In a robotic mower the blade's carriage slides on two upright rods and is moved by a screw. The bridge ties the rods' tops together and carries the screw's motor.

Datum: screw axis, in plan.
- Rods: 14 mm, at x ±26, y 0. Each ends in a 9.97 mm spigot, 2.5 long, tapped M6 for a button-head screw on an 18 mm washer. One rod must be located, and the other must be free to settle where the carriage sets it.
- Motor: 25 mm across, standing on top, with M3 threads at x ±8.5, y 0.
- Screw: comes joined to the motor with its nut on. A 4 mm neck runs 6 mm below the motor's face, then the thread is 8 mm.
- Home sensor: M5 × 0.5 barrel, upright at x 11, y −13.
- The carriage's bushes stop against the underside, round the rods.
- Load: 250 N along the screw if the carriage jams.
- A cover drops over it, with an opening x ±40, y −37 to 25.
- Damp air; 3,000 a year.

The screw arrives with its nut on, so it can't be threaded through a small hole. A slot 5.2 mm wide, open at one edge, lets the 4 mm neck slide in from the side.

The plate is 3 mm aluminium 5052, which resists damp without a coating and leaves half of the neck's 6 mm free below it. The slot weakens the middle, so I check there. A jam puts 125 N on each motor screw, 17.5 mm from the nearer rod, or 2,190 N mm. The remaining 18.4 × 3 mm section has a modulus of 27.6 mm³, which gives 79 MPa, well below the alloy's yield of about 190 MPa.

One rod sits in a reamed 10 mm hole. The other has 11 mm, so it can float before its screw is tightened. The screw's 10.5 mm head would drop into that hole, so the 18 mm washer must be under it. The outline, 76 × 35 mm with round corners, passes the cover's opening. Laser cutting suits a flat plate at this volume; the reamed hole and the sensor's thread are finished in a jig.

The model, in CadQuery:

```python
"""Bridge. The origin is on the blade's axis, at the plate's underside; the screw's axis, the brief's datum, is at y = LEAD_Y."""

import cadquery as cq

SIDES = (1, -1)
PLATE_T = 3
GUIDE_SPIGOT = 10
LEAD_Y = 56  # from the blade's axis
RODS = [(s * 26, LEAD_Y) for s in SIDES]
ROD_HOLES = (GUIDE_SPIGOT, 11)
DRIVE_HOLES = [(s * 8.5, LEAD_Y) for s in SIDES]
HOME_AT = (11, 43)

BRIDGE_HOLES = [*((x, y, d) for (x, y), d in zip(RODS, ROD_HOLES)), *((x, y, 3.4) for x, y in DRIVE_HOLES)]


def make_bridge():
    bridge = (
        cq.Workplane("XY")
        .box(76, 35, PLATE_T, centered=(True, False, False))
        .translate((0, 35, 0))
        .edges("|Z")
        .fillet(6)
    )
    slot = (
        cq.Workplane("XY")
        .box(5.2, 74 - (LEAD_Y - 2.6), PLATE_T, centered=(True, False, False))
        .translate((0, LEAD_Y - 2.6, 0))
        .edges("|Z and <Y")
        .fillet(2.5)
    )
    bridge = bridge.cut(slot)
    for x, y, d in (*BRIDGE_HOLES, (*HOME_AT, 5)):
        bridge = bridge.cut(cq.Workplane("XY").center(x, y).circle(d / 2).extrude(PLATE_T))
    return bridge


result = make_bridge()
```
